The lower end of a welding spindle needs a ring that holds its two main bearings in the nose cap and carries the shaft seal.

Zero is the outer face of the bearing pair; positive is toward the tool.
- Bearings: Ø110 outside, flush with zero, in a Ø110 bore.
- Nose cap: a seat at +4 with six M6 threads on a 128 circle, in a recess of Ø146.6 that ends at the cap's face, +20.
- Shaft: Ø85 from +3 outward, turning at 3,000 r/min.
- Seal: 85 × 100 × 9.

The outer rings must be clamped for certain, whatever the tolerances. The plunge of 10 kN goes the other way, into the cap's shoulder. Hot aluminium chips fly just outside, so nothing should stick out of the cap. Make it for 400 spindles a year.

Clamping comes first. A spigot of Ø109.92 enters the bearing bore and presses on the outer rings. It is 5.2 long, where the cap's seat lies only 4 away, so 1.2 stays open under the flange at nominal sizes. A gap of 0.3 would be too little: each bearing may be 0.15 narrow in the normal class, and 0.38 if made for pairing, so the pair can fall 0.76 short and the flange would land on the cap while the outer rings stay loose. The 1.2 covers the 0.76, and 0.4 more for turning: 0.1 on the spigot's length and 0.3 on the cap's depth from shoulder to seat.

The seal sits in a Ø100 bore that runs through the spigot to +17. The last 3 mm close to Ø86, which backs the seal and leaves only 0.5 round the shaft against chips.

The flange is Ø146 and ends flush with the cap. Its six screws on the 128 circle are sunk 8 deep, so their 6 mm heads lie below the face.

It is turned from C45 hollow bar. Steel keeps the thin spigot stiff and expands like the bearings when the nose warms. Spigot and seal seat are cut in one chucking, so the seal runs true to the shaft.

The part in FreeCAD (millimetres):

```python
"""Bearing retainer. The brief's zero, the bearings' outer face, lies at z = 385 here; +z points toward the tool."""

import math
import FreeCAD as App
import Part
from FreeCAD import Vector

RUN = 0.08
CLEAR = {3: 3.4, 4: 4.5, 5: 5.5, 6: 6.6, 8: 9, 10: 11, 12: 13.5, 16: 17.5, 20: 24}


def ring(circle, count, z):
    return [Vector(circle / 2 * math.cos(2 * math.pi * k / count), circle / 2 * math.sin(2 * math.pi * k / count), z) for k in range(count)]


SPINDLE_END = 385
NOSE_FACE = 405
FRONT_BEARING = (60, 110, 22)
NOSE_SEAL = (85, 100, 9)
RETAINER_R = 73
RETAINER_SEAT = SPINDLE_END + 4
RETAINER_GAP = 1.2  # open under the flange: the bearing pair may be 0.76 narrow, and turning takes up to 0.4
SEAL_BACK = NOSE_FACE - 3
RETAINER_SCREWS = ring(128, 6, NOSE_FACE)
BEARING_RETAINER = [(NOSE_SEAL[1] / 2, SPINDLE_END, 0.8), ((FRONT_BEARING[1] - RUN) / 2, SPINDLE_END, 0.5), ((FRONT_BEARING[1] - RUN) / 2, RETAINER_SEAT + RETAINER_GAP),
                    (RETAINER_R, RETAINER_SEAT + RETAINER_GAP, 0.8), (RETAINER_R, NOSE_FACE, 0.5), (43, NOSE_FACE, 0.5), (43, SEAL_BACK), (NOSE_SEAL[1] / 2, SEAL_BACK)]
# Like holes: places, diameter, depth
BEARING_RETAINER_HOLES = [(RETAINER_SCREWS, CLEAR[6], NOSE_FACE - RETAINER_SEAT), (RETAINER_SCREWS, 11, 8)]


def chamfered(profile):
    """The corners of a turned profile, with its chamfers worked in."""
    corners = []
    for before, here, after in zip(profile[-1:] + profile, profile, profile[1:] + profile[:1]):
        for other in (before, after) if len(here) > 2 else (None,):
            share = here[2] / math.dist(here[:2], other[:2]) if other else 0
            corners.append(tuple(here[k] + share * ((other or here)[k] - here[k]) for k in (0, 1)))
    return corners


def turned(profile):
    points = [Vector(r, 0, z) for r, z in chamfered(profile)]
    face = Part.Face(Part.makePolygon(points + points[:1]))
    return face.revolve(Vector(0, 0, 0), Vector(0, 0, 1), 360)


def drilled(shape, table):
    for at, d, depth in table:
        for place in at:
            shape = shape.cut(Part.makeCylinder(d / 2, depth, place, Vector(0, 0, -1)))
    return shape


profile = BEARING_RETAINER
holes = BEARING_RETAINER_HOLES

part = turned(profile)
part = drilled(part, holes)

result = part
Part.show(result)
```
